A gantry robot's columns stand on concrete, and each corner of a column's foot needs something between it and the floor. Taking the corner's M20 anchor as datum, two M16 levelling screws press down 75 mm away, one along each side of the foot, and the foot's edges lie 45 mm outward on the other two sides. The anchor's hole is drilled through a 24 mm hole in the foot, and shims go in around it after levelling. A hard stop puts up to 20 kN on one corner, 10 kN on each screw. The piece must not show beyond the foot. The hall is dry but oily; 960 are needed a year.

An M16 set screw has a flat point of only 12 mm, which would press on the bare concrete with 10,000 / 113 = 88 MPa, enough to crush ordinary floor concrete. A steel plate under both tips and the anchor cures that, and also gives the shims a flat bed.

I make it 125 mm square. From the anchor it reaches 95 mm inward, so 12 mm of plate lies beyond each screw, and 30 mm outward, which keeps it 15 mm inside the foot's edge. Over the whole pad, 20 kN is about 1.3 MPa. At 5 mm thick it spreads a tip's load at 45° to a 22 mm circle, which brings the local pressure down to 26 MPa.

The anchor's hole is 24 mm, like the foot's, so the same drill passes. The outline is symmetric about its diagonal, so one piece serves all four corners by turning it. It is laser-cut from S235, tumbled and zinc-plated.

The part in build123d (millimetres):

```python
"""Floor pad. Its origin is under the anchor."""

from build123d import *

PLATE_R = 5
ANCHOR_HOLE = 24
FLOOR_PAD, FLOOR_PAD_T, FLOOR_PAD_EDGE = 125, 5, 30  # under each corner: it takes the levelling screws' tips, and the shims on which the anchor clamps the foot

with BuildPart() as part:
    with BuildSketch():
        with Locations([(FLOOR_PAD_EDGE - FLOOR_PAD / 2,) * 2]):
            RectangleRounded(FLOOR_PAD, FLOOR_PAD, PLATE_R)
        Circle(ANCHOR_HOLE / 2, mode=Mode.SUBTRACT)
    extrude(amount=FLOOR_PAD_T)

result = part.part
```
